A trampoline's pad hides the springs and the steel ring under foam. This is the piece of the bottom foam layer at a net pole. Radii are from the trampoline's centre.

- The pole, 32 mm in diameter, passes upright through the foam at 2,109 mm radius. No bare gap may show round it.
- The layer lies on a cloth that spans 1,736 to 2,185 mm. The cover's flat top is 20 mm above that cloth, from 1,781 to 2,145 mm, and rounds down with radii of 60 mm inside and 50 mm outside.
- A 10 mm layer lies on top, with joints at the pole and every 30 degrees from there. Joints in the two layers must not coincide.
- Springs and ring to be covered lie between 1,859 and 2,139 mm.
- People fall on it; rain reaches it.
- 300,000 a year.

Closed-cell foam cushions a fall and doesn't soak up rain. The top layer takes 10 of the 20 mm under the cover, so this one is 10 mm thick.

The piece spans 30 degrees, centred on the pole. Its ends then fall 15 degrees from the nearest joints above, and whole foam surrounds the pole where the top layer is split.

It runs from 1,748 to 2,175 mm radius. Those are the limits at which its square upper corners just touch the cover's rounded edges, so it fills the cover and still reaches well past the springs and the ring.

The pole's hole is 32.5 mm, a close fit that leaves no ring of bare steel in view. Outside it 49 mm of foam remains, enough not to tear as the pole is pushed through. Outline and hole are die-cut from sheet in one stroke.

The model, in FreeCAD:

```python
"""Lower ply."""

from math import acos, cos, degrees, radians, sin, sqrt

import FreeCAD as App
import Part
from FreeCAD import Vector

BAYS = 6
BAY = 360 / BAYS
ARC = BAY / 2
RING_R, BOX_Z = 2109, 850  # to the middle of a connector
RING_D = 42
RING_WALL = 1.5
BOX = 48
BOX_WALL = 2.7
BOX_UNDER = BOX_Z - BOX / 2
RING_Z = BOX_UNDER + BOX_WALL + RING_D / 2  # the arcs lie on the floor of the boxes
SPRING_D = 25
HOLE_D, HOLE_TILT = 9, 20  # one hole a spring, tilted inward, so that the spring swings 30 degrees down and 20 up
HOLE_EDGE = App.Rotation(Vector(0, 1, 0), -HOLE_TILT).multVec(
    Vector(-HOLE_D / 2, 0, sqrt((RING_D / 2 - RING_WALL) ** 2 - HOLE_D ** 2 / 4))
)  # where the hook bears, from the tube's centre
SPRING_Z = RING_Z + HOLE_EDGE.z
V_WIRE = 5
WEB_T = 1
BINDING_H = 4
BED_Z = SPRING_Z + WEB_T + (V_WIRE + BINDING_H) / 2
CLOTH = 0.5
PLY = 10
PLY_HOLE_D = 32.5
LINER_Z = SPRING_Z + SPRING_D / 2
PAD_TOP = LINER_Z + CLOTH + 2 * PLY
PAD_IN_R, PAD_OUT_R, PAD_IN_Z, SKIRT_Z = 1735, 2200, BED_Z + 6, 790
PAD_IN_ROUND = 60
PAD_OUT_ROUND = 50
SKIRT_SLOPE = 85


def rise(angle, radius):
    """How far a bend carries a centre line sideways."""
    return radius * (1 - cos(radians(angle)))


def run(angle, radius):
    """How far a bend carries a centre line forward."""
    return radius * sin(radians(angle))


PAD_RISE = degrees(acos(1 - (PAD_TOP - PAD_IN_Z) / PAD_IN_ROUND))
SKIRT = (PAD_TOP - SKIRT_Z - rise(SKIRT_SLOPE, PAD_OUT_ROUND)) / sin(radians(SKIRT_SLOPE))
FLAT_IN_R = PAD_IN_R + run(PAD_RISE, PAD_IN_ROUND)
FLAT_OUT_R = PAD_OUT_R - run(SKIRT_SLOPE, PAD_OUT_ROUND) - SKIRT * cos(radians(SKIRT_SLOPE))


def pad_radii(down):
    """The inner and outer radius of the room in the cover, so far below its top."""
    return FLAT_IN_R - sqrt(down * (2 * PAD_IN_ROUND - down)), FLAT_OUT_R + sqrt(down * (2 * PAD_OUT_ROUND - down))


LOWER_PLY_R = pad_radii(PLY)


def pad_sector(r0, r1, start, angle, thickness, hole=None):
    profile = Part.makePolygon([
        Vector(r0, 0, 0),
        Vector(r1, 0, 0),
        Vector(r1, 0, thickness),
        Vector(r0, 0, thickness),
        Vector(r0, 0, 0),
    ])
    part = Part.Face(profile).revolve(Vector(0, 0, 0), Vector(0, 0, 1), angle)
    part.rotate(Vector(0, 0, 0), Vector(0, 0, 1), start)
    if hole:
        part = part.cut(Part.makeCylinder(hole / 2, thickness, Vector(RING_R, 0, 0)))
    return part


result = pad_sector(*LOWER_PLY_R, -ARC / 2, ARC, PLY, PLY_HOLE_D)
Part.show(result)
```
